- Sits behind a carrier's end sheet, round its middle opening, and does three jobs: holds a cover, stops two doors, and gives their locks a hold.
- Datum: the opening's centre, and the end sheet's back.
- Cover: 376 × 246, 4 thick, flush with the sheet; six M6 screws at x 0 and ±150, y ±111.
- A radio antenna, 115 × 22, is fixed upright on the middle of the cover's back and must not be shut in by metal.
- The doors' near edges are at x ±231, flush with the sheet.
- Each lock's cam turns at y -62 and reaches in to x ±230. Its front passes 6.8 behind the sheet's back.
- Needed: 40 a year.

One flat ring can do all three jobs if it is wide enough. At 490 × 262 it reaches x ±245: it laps the doors' edges by 14, as their stop, and gives the cams 15 to grip.

Thickness is set by the cam, which passes at 6.8. A plate of 6 leaves 0.8 of play, and gives an M6 thread one full diameter, so the cover needs no nuts.

The window inside is 330 × 196. The antenna looks out through it with about 40 of air above and below, and an arm can reach through for service. Between window and screw holes 10 of steel remains.

S235 is enough for doors and a cover. The ring is laser-cut, welded to the end sheet, and the threads are made after that.

The model, in OpenSCAD:

```openscad
// Hatch frame. Behind the end face: it takes the centre cover's screws, stops both doors and holds their cams

$fn = 96;

DECK_T = 6;
HATCH_SCREWS = [for (x = [-150, 0, 150], y = [-111, 111]) [x, y]];
HATCH_FRAME = [490, 262];
HATCH_WINDOW = [330, 196];

eps = 0.01;

module rounded_rectangle(size, r) {
    offset(r = r)
        square([size[0] - 2 * r, size[1] - 2 * r], center = true);
}

// Round holes through the deck.
module holes(spots, diameter) {
    for (p = spots)
        translate([p[0], p[1], -eps])
            cylinder(d = diameter, h = DECK_T + 2 * eps);
}

module frame() {
    difference() {
        linear_extrude(height = DECK_T)
            difference() {
                rounded_rectangle(HATCH_FRAME, 6);
                rounded_rectangle(HATCH_WINDOW, 10);
            }
        holes(HATCH_SCREWS, 6);
    }
}

frame();
```
